A press-on polyurethane tyre must not creep sideways off its wheel when a laden cart scrubs round a corner; a shoulder stops it on one side, and this part has to stop it on the other. The tyre's steel band is 210 mm inside and 220 mm outside, and ends flush with the rim's face, which is bored to 180 mm, flat from 182 to 208 mm diameter and can be tapped. A fixed plate stands 7 mm from that face while the wheel turns. The press fit holds the 7 kN of side force in a corner; should it begin to creep, allow 2 kN on this part. It must come off for a tyre change. Forty a year, on dusty floors.

Seven millimetres to the fixed plate settle the thickness. A 3 mm ring with M5 button heads of 2.75 mm stands 5.75 mm high and leaves 1.25 mm.

The outside diameter of 218 mm covers 4 mm of the steel band and stays off the polyurethane. The inside follows the rim at 180 mm. Six 5.5 mm holes on a 195 mm circle sit over the rim's face.

The band pushes outside the screws, so the ring pries on its inner edge and each screw sees about 2 kN / 6 x 16.5 / 6.5 = 0.85 kN, or 60 MPa in an M5. Between screws 102 mm apart the ring bends with 333 N x 102 mm / 12 = 2.8 N m, about 140 MPa beside a screw hole, which S235 takes.

It is flat, so the laser makes it complete. It fits a 300 mm tumbler, which breaks its edges, and zinc plating keeps it from rusting on to the rim.

CAD program (CadQuery, mm):

```python
"""Tyre ring."""

import cadquery as cq

TYRE_RING, TYRE_RING_PCD = (218, 180, 3), 195
CLEAR = {3: 3.4, 4: 4.5, 5: 5.5, 6: 6.6, 8: 9, 10: 11, 12: 13.5, 16: 17.5, 24: 26}

result = (
    cq.Workplane("XY")
    .circle(TYRE_RING[0] / 2)
    .circle(TYRE_RING[1] / 2)
    .polarArray(TYRE_RING_PCD / 2, 0, 360, 6)
    .circle(CLEAR[5] / 2)
    .extrude(TYRE_RING[2])
)
```
